A rehabilitation glove drives the fingers from the back of the hand. This panel covers the thumb's half of the hand's back and ties two finger drives and the thumb's to the wrist cuff.

Distances run from the cuff's rear edge, and sideways from the seam with the other half, which lies along the back of the hand.
- The hand is about 40 mm thick with round edges. Its thumb-side edge lies about 35, 43, 53, 57 and 52 mm from the seam at 45, 60, 75, 88 and 101 mm.
- The cuff covers 0 to 33 mm.
- The index and middle drives end in 16 mm long mounts, whose front faces lie at 105 and 111 mm, 35 and 11 mm from the seam. Their 20 mm wide strips are sewn on here, from about 20 mm behind those faces.
- Each of these two drives pushes toward the wrist with 22 N, or pulls away with 13 N. The thumb's drive hangs from a stretch panel that is sewn on along the thumb side, and pulls with up to 10 N.
- The palm stays bare, and a limp hand is laid in from the palm side.
- Worn against skin, indoors; 20 a year.

The three drives can pull with 36 N together, and the panel must follow a hand that widens toward the knuckles. I use 2 mm faced neoprene, cut flat and sewn over a hand last. Over some 50 mm of width the pull is only 36 / (50 × 2) = 0.36 MPa.

On the back the panel runs from about 6 to 110 mm, so 27 mm of it lies under the cuff for sewing, and the front edge reaches under the end of the middle finger's drive. The palm-side edge slopes at 30°, from the palm 52 mm ahead of the cuff's rear edge down toward the knuckles, which leaves the palm bare.

Along the back the edge butts against the other half, as neoprene can be flatlocked without an allowance. Seen from the wrist, the cut toward the other half leans by 3° about that seam, so a slit of about 2 mm stays open on the palm side, where the hand goes in.

CAD program (build123d, mm):

```python
"""Glove body thumb side.

BODY_ROWS count x from the cuff's rear edge and y toward the thumb, with the seam at y = -3; z points out of the palm.
The solid comes out in the frame THUMB_HALF: its origin lies on the palm, 52 mm ahead of the cuff's rear edge,
and its X runs toward the knuckles, sloping by 30 degrees toward the back of the hand.
"""

import math
from build123d import *

def placed(x, y, z, yaw=0, pitch=0, roll=0):
    return Pos(x, y, z) * Rot(0, 0, yaw) * Rot(0, pitch, 0) * Rot(roll, 0, 0)


NEOPRENE = 2
WRIST_R = 22
BODY_ROWS = [(3, -29.5, 29.5), (17, -29.5, 29.5), (31, -29.5, 30), (45, -32, 34), (60, -39, 42), (75, -43.5, 52), (88, -45, 56), (101, -44, 51), (114, -42, 42)]  # x, little finger's edge, thumb's edge
PALM_EDGE = placed(52, 0, WRIST_R, pitch=30)  # the open palm's edge lies in this frame's XY plane
BODY_BACK = -18
BODY_FRONT = (63, 72)
BODY_SEAM, SLIT_ANGLE = -3, 3
THUMB_HALF = Pos(0, BODY_SEAM, -WRIST_R) * Rot(-SLIT_ANGLE, 0, 0) * Pos(0, 0, WRIST_R) * PALM_EDGE


def hand_form(less, half):
    """The body's outside, or the hand last if less is the neoprene, in the frame of that half."""
    rings = []
    for k, (x, y0, y1) in enumerate(BODY_ROWS):
        a, b = BODY_ROWS[max(k - 1, 0)], BODY_ROWS[min(k + 1, len(BODY_ROWS) - 1)]
        y0, y1 = (y + side * less * math.hypot(1, (b[i] - a[i]) / (b[0] - a[0])) for y, i, side in ((y0, 1, 1), (y1, 2, -1)))
        with BuildSketch(Plane.YZ.offset(x)) as ring:
            with Locations(((y0 + y1) / 2, 0)):
                SlotOverall(y1 - y0, 2 * (WRIST_R - less))
        rings.append(half.inverse() * ring.sketch.face().outer_wire())
    return Solid.make_loft(rings)


half = THUMB_HALF
outside = 0
inside = NEOPRENE
front = BODY_FRONT[1]
depth = 100

with BuildPart() as part:
    with Locations((BODY_BACK, 0, 0)):
        Box(front - BODY_BACK, 100, depth, align=(Align.MIN, Align.MIN if half is THUMB_HALF else Align.MAX, Align.MAX))
    add(hand_form(outside, half), mode=Mode.INTERSECT)
    add(hand_form(inside, half), mode=Mode.SUBTRACT)

result = part.part
```
